The rider's toe works a motorcycle pedal through this short peg, which stands square on the pedal's flat outer face. An M6 countersunk screw comes through the pedal and stands 12 mm out of that face. One design serves both gear and brake pedals, so the hard case is a 350 N stop, which may land right at the peg's tip. A wet boot must not slide off the end. Keep it within 50 mm long and 20 mm thick, and light, since it sits at the end of a long arm. With two on each motorcycle, 1,200 are needed a year.

The peg is a plain turning in 6061-T6, 16 mm in diameter and 43 mm long, tumbled and anodised.

Three coves, each 1.5 mm deep with a 6 mm radius, keep a wet sole from sliding outward and have no sharp root. The first, 10.5 mm from the pedal, is the most stressed with the load at the tip: 350 N × 32.5 mm = 11.4 N·m on a 13 mm section with an M6 hole, which is 55 MPa. Yield is 276 MPa.

Bending falls off towards the tip, so the outer 22 mm is bored to 9 mm to save weight. That still leaves 2 mm of wall under the coves. Behind the bore about 20 mm of M6 thread remains, more than the 12 mm of screw needs. Both ends have 0.5 mm chamfers.

CAD program (CadQuery, mm):

```python
"""Toe peg."""

import math
import cadquery as cq

TOE_D, TOE_L, TOE_BORE_D, TOE_BORE_DEPTH = 16, 43, 9, 22
TOE_COVES = [(10.5 + 10.5 * i, 6, 1.5) for i in range(3)]


def drilled(d, depth):
    """A blind hole from z = 0 upward, ending in the point of a 140 degree drill."""
    return (
        cq.Workplane("XZ")
        .polyline([(0, 0), (d / 2, 0), (d / 2, depth), (0, depth + d / 2 * math.tan(math.radians(20)))])
        .close()
        .revolve(360, (0, 0, 0), (0, 1, 0))
    )


def cove(d, z, radius, depth):
    return (
        cq.Workplane("XZ")
        .moveTo(d / 2 - depth + radius, z)
        .circle(radius)
        .revolve(360, (0, 0, 0), (0, 1, 0))
    )


peg = cq.Workplane("XY").circle(TOE_D / 2).extrude(TOE_L).edges("%CIRCLE").chamfer(0.5)
for c in TOE_COVES:
    peg = peg.cut(cove(TOE_D, *c))
peg = peg.faces(">Z").workplane().hole(6)
peg = peg.cut(drilled(TOE_BORE_D, TOE_BORE_DEPTH).rotate((0, 0, 0), (1, 0, 0), 180).translate((0, 0, TOE_L)))

result = peg
```
